- Keeps eight small rollers and their pins in one face of an 83 mm omni wheel. Datum: the wheel's axis on the hub's face.
- The pins, 3 x 26 mm, lie flush in a groove in that face, tangential, on a 34 mm radius, every 45°.
- Each roller is 17 mm long and 15 mm thick at its belly. It stands up to 6 mm out of the face and must turn freely.
- The hub has a 26 mm boss, 4.5 mm high, and four M3 threads on a 19.5 mm radius, 22.5° from a roller's middle.
- Nothing may touch the ground but the rollers, which run on a 41.5 mm radius.
- If a roller sticks, its pin pushes out of the groove with about 40 N, shared by its two ends.
- Damp, gritty service. Eighty a year.

Only the pins need covering, and the rollers must come through, so the part is a flat star. It is laser-cut from 2 mm 6061 and tumbled; nothing on it needs machining.

Eight notches, 17.8 mm wide, give each roller 0.4 mm at both ends. They go in to a 26 mm radius, 0.5 mm short of the roller's belly. About 4 mm of each pin end stays under the plate.

The fingers between the notches are weakest at their necks, where 2 mm corner radii leave 4.7 mm of width. One pin end pushes there with 20 N on an arm of about 7 mm: 140 / (4.7 x 2² / 6) = 45 MPa, well within the alloy.

The star's outer radius is 40.3 mm, 1.2 mm inside the rolling circle. A 26.4 mm hole clears the boss, and four button-head M3 screws hold the plate without standing above the boss.

The part in build123d (millimetres):

```python
"""Omni plate."""

import math
from build123d import *

CLEAR = {2.5: 2.9, 3: 3.4, 4: 4.5, 5: 5.5}
OMNI_ROLLERS = 8
OMNI_STAR_R = 40.3
OMNI_PLATE_T = 2
OMNI_NOTCH = 17.8
OMNI_NOTCH_FLOOR = 26
OMNI_NOTCH_R = 2
OMNI_BOSS = 26
OMNI_BOLT_R = 19.5


def polar(r, angle):
    return (r * math.cos(math.radians(angle)), r * math.sin(math.radians(angle)))


def ring(r, count, start=0):
    return [polar(r, start + 360 * k / count) for k in range(count)]


def omni_star():
    with BuildSketch() as star:
        Circle(OMNI_STAR_R)
        with PolarLocations(OMNI_NOTCH_FLOOR, OMNI_ROLLERS):
            RectangleRounded(OMNI_NOTCH, OMNI_NOTCH, OMNI_NOTCH_R, align=(Align.MIN, Align.CENTER), mode=Mode.SUBTRACT)
    return star.sketch


OMNI_BOLTS = ring(OMNI_BOLT_R, 4, 180 / OMNI_ROLLERS)


def omni_plate_outline():
    with BuildSketch() as outline:
        add(omni_star())
        Circle(OMNI_BOSS / 2 + 0.2, mode=Mode.SUBTRACT)
        with Locations(*OMNI_BOLTS):
            Circle(CLEAR[3] / 2, mode=Mode.SUBTRACT)
    return outline.sketch


with BuildPart() as plate:
    extrude(omni_plate_outline(), amount=OMNI_PLATE_T)

result = plate.part
```
